The connector panel on the back of a robot's base must keep out dust and splashes. This piece seals it. All positions are from the panel's centre.

- Panel: flat steel, 150 x 190 mm, 2 mm thick, corners of 6 mm radius.
- Behind it: a milled aluminium pad round a window of 122 x 162 mm, corners of 10 mm radius.
- Six M4 screws clamp the panel, 68 mm to each side, at heights of -86, 0 and 86 mm.
- Oil mist and water-based paint may reach the joint.
- Fitters take the panel off for service, and the seal must go back on.
- Quantity: 200 a year.

The joint is flat and static, so a frame cut from sheet does the job without a groove in the pad. Nitrile sponge stands oil and water, and a knife plotter cuts it with no die to pay for at 200 a year. A laser won't do, as many such sponges hold PVC, which gives off acid when it burns.

The frame follows the panel outside and the window inside, which makes it 14 mm wide on every side. The screws pass through 6 mm holes, each with a steel sleeve in it. At least 4 mm of sponge remains both outside and inside each hole, so the seal isn't broken at a screw, and the screws keep the gasket in place during fitting.

Solid sheet 1 mm thick, squeezed by 0.15 mm, seals only faces that stay flat, and this panel wouldn't. With nitrile of about 4 MPa, the squeeze takes at least 0.15 x 4 x 14 = 8.4 N per mm of frame. Along the short sides the six screws stand 136 mm apart. Even if half the panel, 95 mm of 2 mm steel, bent as one bar held fast at both screws, it would bow by 8.4 x 136^4 / (384 x 210,000 x 63.3) = 0.56 mm, so no squeeze would be left midway. A screw in the middle of each short side wouldn't surely save the solid sheet: on the long sides, where the screws stand 86 mm apart, the panel's rim, 14 mm wide, would bow by 8.4 x 86^4 / (384 x 210,000 x 9.33) = 0.61 mm if it resisted alone.

So I take soft closed-cell nitrile sponge, 3 mm thick, that takes no more than 0.06 MPa at a quarter's squeeze. The sleeve round each screw, 6 mm outside, 4.3 mm inside and 2.25 mm long, stops the panel at a squeeze of 0.75 mm. The screws are tightened to 1.2 N m, about 2 kN each, which presses the sleeves on the aluminium with about 145 MPa and doesn't sink them.

The sponge pushes with 0.06 x 14 = 0.84 N per mm. With six screws, the rim alone would bow by 0.84 x 136^4 / (384 x 210,000 x 9.33) = 0.38 mm on the short sides, and half the squeeze would be lost. So each short side gets a screw in its middle, 88 mm above and below the centre. I ask the panel's designer for two more 4.5 mm holes there, and the base's designer for two more M4 threads in the pad. Both must also reckon with a panel that stands 2.25 mm off the pad.

The widest step between screws is then the 86 mm of the long sides. Even if only the rim, held fast at both screws, resisted the sponge, it would bow by 0.84 x 86^4 / (384 x 210,000 x 9.33) = 0.06 mm, so 0.69 mm of squeeze is left midway. The seal still has to be tested there, and on the short sides, where the screws stand 68 mm apart.

CAD program (FreeCAD, mm):

```python
"""Panel gasket."""

import FreeCAD as App
import Part
from FreeCAD import Vector

SLEEVE_D = 6  # steel sleeves round the M4 screws, 2.25 long, stop the squeeze
PANEL_W = 150
PANEL_H = 190
PANEL_R = 6
WINDOW_W, WINDOW_H, WINDOW_R = 122, 162, 10
PANEL_SPOTS = [(y, z) for y in (-68, 68) for z in (-86, 0, 86)] + [(0, -88), (0, 88)]  # the last two halve the short sides
GASKET_T = 3  # soft closed-cell nitrile sponge, before it is squeezed


def rounded_plate(width, height, radius):
    plate = Part.makeBox(width, height, GASKET_T, Vector(-width / 2, -height / 2, 0))
    corners = [e for e in plate.Edges if e.BoundBox.ZLength > GASKET_T / 2]
    return plate.makeFillet(radius, corners)


gasket = rounded_plate(PANEL_W, PANEL_H, PANEL_R)
for x, y in PANEL_SPOTS:
    gasket = gasket.cut(Part.makeCylinder(SLEEVE_D / 2, GASKET_T, Vector(x, y, 0)))
gasket = gasket.cut(rounded_plate(WINDOW_W, WINDOW_H, WINDOW_R))

result = gasket
Part.show(result)
```
